We need a bracket that holds a linear motor's coil on the end of a moving bridge. Each stage takes two, one per end, the second turned by 180°; at 40 stages that is 80 a year.

Datum: the bridge's end step (z 0), its shoulder (x 0, outward positive) and its centre line (y 0). The step is 30 mm wide and the shoulder 23 mm high at the middle, 30 mm at the flanks. Four M6 threads in the step, 12 mm deep, take the bracket's screws, at x 10, y ±40 and ±80. Stay within the bridge's 196 mm width, because its flanks strike the end bumpers.

The coil's bar has a body 198 mm long and 18 mm high, with its back at x 40 and its centre at z 38. It has five M4 threads, 40 mm apart, and slides in from the rear. Its fin has only 0.45 mm of air a side. Peak force is 298 N along y.

An encoder mount, 40 mm wide and up to 17 mm high, passes underneath. Its two M4 screws, at x 10, y ±11, are set from above. The encoder's lead is clipped to the outer face at the rear, 70 mm from the middle, at z 20.

The coil's height matters most, with 0.45 mm of air a side. A 2 mm ledge at z 29 carries the bar, so the play of its screws can't lower the fin, and the coil slides along it during assembly.

The bracket is milled from 6061-T6 and hard anodised. All holes are drilled while it is still a square bar, so every drill enters a flat face; the slope on top is faced last.

Four M6 screws in deep wells hold it to the step. The motor's 298 N, 38 mm up, tips it with 11 N·m, or about 70 N on the end screws, 160 mm apart. The five coil screws go in from the bridge side, where their 7.5 mm wells pass 4 mm above the bridge's top.

A tunnel 46 mm wide and 18 mm high clears the encoder mount. A notch above the mount's tail, 21 mm deep, lets a key down to its screws. Clip threads at both ends let one part serve left and right.

The part in CadQuery (millimetres):

```python
"""Motor bracket. Inner face on x = 0, against the bridge's shoulder; coil face toward +x."""

import cadquery as cq

BOTH = (-1, 1)
PITCH = {3: 0.5, 4: 0.7, 5: 0.8, 6: 1, 8: 1.25, 10: 1.5, 12: 1.75}
CLEARANCE = {3: 3.4, 4: 4.5, 5: 5.5, 6: 6.6, 10: 11}
COUNTERBORE = {3: 6, 4: 7.5, 5: 9.5, 6: 11, 10: 18}
RAIL_H = 96
YOKE_T = 28
COIL_HEAD = 18
COIL_SCREWS = (-80, -40, 0, 40, 80)
GANTRY_COIL_H = RAIL_H + YOKE_T / 2
GANTRY_SCALE_H = 73
HEAD_T = 16
MOUNT_T = 8
MOUNT_CLEAR = 1
CLIP_Y = 70
CLIP_H = 92
BRIDGE_TOP_H = 102
STEP_H = 72
BRACKET_L, BRACKET_W, BRACKET_T, BRACKET_FLAT, BRACKET_NOTCH = 195, 40, 47, 20, 46
NOTCH_DEPTH, NOTCH_R = 21, 5.5
BRACKET_SCREWS, BRACKET_SCREW_X, BRACKET_SCREW_SEAT, BRACKET_WEB = (-80, -40, 40, 80), 10, 10, 13
LEDGE_W, LEDGE_Z = 2, GANTRY_COIL_H - COIL_HEAD / 2 - STEP_H  # the coil bar stands on this
MOUNT_HEAD_Z = GANTRY_SCALE_H + HEAD_T / 2 - STEP_H
TUNNEL_HIGH = MOUNT_HEAD_Z + MOUNT_T + MOUNT_CLEAR  # the head mount passes under the bracket


def tapped(body, plane, points, size, depth):
    """The core hole goes three pitches past the thread."""
    return (
        body.copyWorkplane(cq.Workplane(plane))
        .pushPoints(points)
        .cboreHole(size - PITCH[size], size, depth, depth + 3 * PITCH[size])
    )


def counterbored(body, plane, points, size, sunk, through):
    return (
        body.copyWorkplane(cq.Workplane(plane))
        .pushPoints(points)
        .cboreHole(CLEARANCE[size], COUNTERBORE[size], sunk, through)
    )


toe = BRACKET_W + LEDGE_W
bracket = (
    cq.Workplane("XZ")
    .polyline([
        (0, 0),
        (toe, 0),
        (toe, LEDGE_Z),
        (BRACKET_W, LEDGE_Z),
        (BRACKET_W, BRACKET_T),
        (BRACKET_W - BRACKET_FLAT, BRACKET_T),
        (0, BRIDGE_TOP_H - STEP_H),
    ])
    .close()
    .extrude(BRACKET_L / 2, both=True)
)

notch = (
    cq.Workplane("XY")
    .box(2 * NOTCH_DEPTH, BRACKET_NOTCH, BRACKET_T, centered=(True, True, False))
    .edges("|Z")
    .fillet(NOTCH_R)
)
tunnel = cq.Workplane("XY").box(toe, BRACKET_NOTCH, TUNNEL_HIGH, centered=(False, True, False))
bracket = bracket.cut(notch).cut(tunnel)

top = cq.Plane(origin=(0, 0, BRACKET_T), xDir=(1, 0, 0), normal=(0, 0, 1))
inner = cq.Plane(origin=(0, 0, GANTRY_COIL_H - STEP_H), xDir=(0, 1, 0), normal=(-1, 0, 0))
outer = cq.Plane(origin=(toe, 0, CLIP_H - STEP_H), xDir=(0, 1, 0), normal=(1, 0, 0))
bracket = counterbored(bracket, top, [(BRACKET_SCREW_X, y) for y in BRACKET_SCREWS], 6, BRACKET_T - BRACKET_SCREW_SEAT, BRACKET_T)
bracket = counterbored(bracket, inner, [(y, 0) for y in COIL_SCREWS], 4, BRACKET_W - BRACKET_WEB, BRACKET_W)
bracket = tapped(bracket, outer, [(j * CLIP_Y, 0) for j in BOTH], 4, 9)  # the rear one takes the P-clip

result = bracket
```
